- Hangs a granule spreader under a drone's hopper and holds the disc's motor in the outlet.
- Datum: hopper's underside, on the outlet's axis; z up.
- Hopper neck: 190 mm across, widening upward by 3.8° a side; outlet 128.5 mm. M6 thumb screws at z = 14, at 0°, 90° and 180°, in nuts whose heads stand 1.5 mm proud.
- Motor above: 25 mm pilot, four M4 on a 35 mm circle, 25 W of heat. Its cone: M3 at x ±38, flange 86 mm across.
- Housing below: three M5 at radius 85 mm, at 90°, 210° and 330°; round pilot of 43.9 mm, its foot at z = -45.5. Its control box, 136 mm wide, reaches to y = -152 and needs a lid.
- The gate below opens 3,900 mm².
- Load: 270 N in a hard landing.
- Fertiliser; 20,000 a year.

The part stands in the granules, carries the motor and has to shed 25 W. A380 conducts well and lets one die casting do all of it. It is painted against fertiliser.

Its plate is 2 mm thick. Four openings between spokes start at radius 44 mm, just outside the cone's flange. Within the outlet they leave about 5,600 mm², more than the gate's 3,900, so the gate does the metering. Ribs stiffen three spokes; the fourth stays plain and carries the motor's lead.

Three ears, 3 mm thick, lean with the neck and bear on the nuts' heads. The hopper's wall thickness therefore does not matter. With the load near the axis, the ears at 0° and 180° take nearly all of it, 270 / 2 = 135 N each.

A shroud reaches down to the housing's pilot with 0.15 mm of play at its tip. It centres motor on shaft and keeps granules off the coupling. The plate's tail covers the control box. Beyond the screws at y = -42.5 its last 110 mm would lie loose on the rim, and fertiliser dust and damp would creep in to the electronics. So a 2 mm bead of neutral-curing silicone goes all round the box's rim, the wall toward the granules included, before the screws are tightened, and the tail is pressed down into it. Once cured, the bead also holds the tail down; whoever opens the box cuts it and lays a new one. The box's floor has a gap of 0.3 mm round the gate's servo, which the housing's designer is asked to fill with the same silicone. The 25.5 mm motor pilot is drilled last and takes the casting's sprue away.

The model, in CadQuery:

```python
"""Spreader spider."""

import math
import cadquery as cq

HOPPER_Y = 45
THROAT_D = 128.5
SPREADER_Y, SPREADER_Z, SPREADER_R = 25, 190, 95
HOPPER_LOWER = [(SPREADER_Z, SPREADER_Y, 190, 190, 95), (235, SPREADER_Y, 196, 196, 96), (320, HOPPER_Y, 246, 302, 45), (690, HOPPER_Y, 262, 314, 40)]
RIVET_NUT_HEAD = 1.5
WALL = 2.5
SPIDER_T = 2
FLOOR_Z = -48
SPIDER_BOSS_Z, SHROUD_R, NECK_SCREW_Z, NECK_EARS, NECK_EAR_T = -9, 22.1, 14, (0, 90, 180), 3
SPREADER_BOLT_R, SPREADER_BOLTS = 85, (90, 210, 330)
CONTROL_W, CONTROL_BACK = 136, 152
GEAR_MOTOR_PCD = 35
CAP_SCREW_X = 34
CLEAR = {3: 3.4, 4: 4.5, 5: 5.5, 6: 6.6}


def sin(degrees):
    return math.sin(math.radians(degrees))


def cos(degrees):
    return math.cos(math.radians(degrees))


def tan(degrees):
    return math.tan(math.radians(degrees))


def polar(r, angle):
    return r * cos(angle), r * sin(angle)


def circle_of(d, count, first=0):
    return [polar(d / 2, first + k * 360 / count) for k in range(count)]


def level(z):
    return cq.Workplane("XY", origin=(0, 0, z))


def turn(body, angle):
    return body.rotate((0, 0, 0), (0, 0, 1), angle)


def rib(r0, r1, width, z0, z1, draft=1.0):
    """A round-ended rib along X from r0 to r1, as wide as given at z0."""
    middle, length = (r0 + r1) / 2, r1 - r0
    narrow = width - 2 * abs(z1 - z0) * tan(draft)
    return (
        level(z0)
        .moveTo(middle, 0)
        .slot2D(length + width, width)
        .workplane(offset=z1 - z0)
        .moveTo(middle, 0)
        .slot2D(length + narrow, narrow)
        .loft()
    )


NECK_LEAN = math.degrees(math.atan2(HOPPER_LOWER[1][2] / 2 - SPREADER_R, HOPPER_LOWER[1][0] - SPREADER_Z))
NECK_BOLTS = [polar(SPREADER_BOLT_R, a) for a in SPREADER_BOLTS]


def sector(r0, r1, middle, angle):
    return (
        cq.Sketch()
        .circle(r1)
        .circle(r0, mode="s")
        .polygon([(0, 0), polar(3 * r1, middle - angle / 2), polar(3 * r1, middle + angle / 2), (0, 0)], mode="i")
        .vertices()
        .fillet(3)
        .reset()
    )


GEAR_MOTOR_SCREWS, CAP_SCREWS, MOTOR_LEAD_AT = circle_of(GEAR_MOTOR_PCD, 4, 45), [(CAP_SCREW_X + 4, 0), (-CAP_SCREW_X - 4, 0)], (0, -28.5)
NECK_EAR_H = NECK_SCREW_Z + 9


def neck_ear(thick, width):
    """It leans with the hopper's neck, on the head of its nut."""
    z0, z1 = -SPIDER_T, NECK_EAR_H
    x0, x1 = (SPREADER_R + RIVET_NUT_HEAD + thick / 2 + z * tan(NECK_LEAN) for z in (z0, z1))
    return (
        level(z0)
        .moveTo(x0, 0)
        .rect(thick, width + 2 * z0 * tan(2))
        .workplane(offset=z1 - z0)
        .moveTo(x1, 0)
        .rect(thick, width + 2 * z1 * tan(2))
        .loft()
    )


def spreader_spider_casting():
    """Carries the motor in the throat and leads its heat out to the granules and the rotors' wash. Its shroud centres it on the housing and keeps the coupling clean; its tail shuts the control box, on a bead of silicone."""
    t, tip = -SPIDER_T, FLOOR_Z + WALL + 0.3

    tail = cq.Sketch().rect(CONTROL_W, CONTROL_BACK - 40).vertices().fillet(6).reset()
    spider = (
        cq.Workplane("XY", origin=(0, -(CONTROL_BACK + 40) / 2, t))
        .placeSketch(tail)
        .extrude(SPIDER_T, taper=5)
        .union(level(t).circle(SPREADER_R).extrude(SPIDER_T, taper=5))
    )

    pad = level(t).moveTo(SPREADER_R - 1, 0).rect(8, 20).extrude(SPIDER_T, taper=5)
    ear = neck_ear(NECK_EAR_T, 22)
    for a in NECK_EARS:
        spider = spider.union(turn(pad, a))
    for a in NECK_EARS:
        spider = spider.union(turn(ear, a))

    window = level(0).placeSketch(sector(CAP_SCREW_X + 10, THROAT_D / 2 + 6, 45, 74)).extrude(-SPIDER_T, taper=5)
    for a in (0, 90, 180, 270):
        spider = spider.cut(turn(window, a))

    shroud = (
        cq.Workplane("XZ")
        .polyline([(SHROUD_R - 0.8, t), (SHROUD_R + 2.4, t), (SHROUD_R + 1.6, tip), (SHROUD_R, tip)])
        .close()
        .revolve(360, (0, 0, 0), (0, 1, 0))
    )
    spider = spider.union(shroud)

    spoke = rib(SHROUD_R + 2, SPREADER_BOLT_R - 4, 3.2, t, SPIDER_BOSS_Z + 1, 3)
    for a in NECK_EARS:
        spider = spider.union(turn(spoke, a))

    for spots, d in ((CAP_SCREWS, 7.5), (NECK_BOLTS, 11.5)):
        spider = spider.union(level(t).pushPoints(spots).circle(d / 2).extrude(SPIDER_BOSS_Z - t, taper=3))
    for spots, d in ((GEAR_MOTOR_SCREWS, CLEAR[4] + 0.3), ([MOTOR_LEAD_AT], 7.4)):
        spider = spider.cut(level(0).pushPoints(spots).circle(d / 2).extrude(-SPIDER_T, taper=5))
    return spider


blank = spreader_spider_casting()

# M5 and M3 threads, and the motor's pilot, which takes the sprue away
piece = blank
for spots, d in ((NECK_BOLTS, 5), (CAP_SCREWS, 3), ([(0, 0)], 25.5)):
    piece = piece.cut(level(SPIDER_BOSS_Z - 1).pushPoints(spots).circle(d / 2).extrude(12))

# the neck's screws, square to the leaning ears
nut = cq.Plane(
    origin=(SPREADER_R + NECK_SCREW_Z * tan(NECK_LEAN), 0, NECK_SCREW_Z),
    xDir=(0, 1, 0),
    normal=(cos(NECK_LEAN), 0, -sin(NECK_LEAN)),
)
screw_hole = cq.Workplane(nut).circle(7 / 2).extrude(RIVET_NUT_HEAD + NECK_EAR_T + 1.5)
for a in NECK_EARS:
    piece = piece.cut(turn(screw_hole, a))

result = piece
```
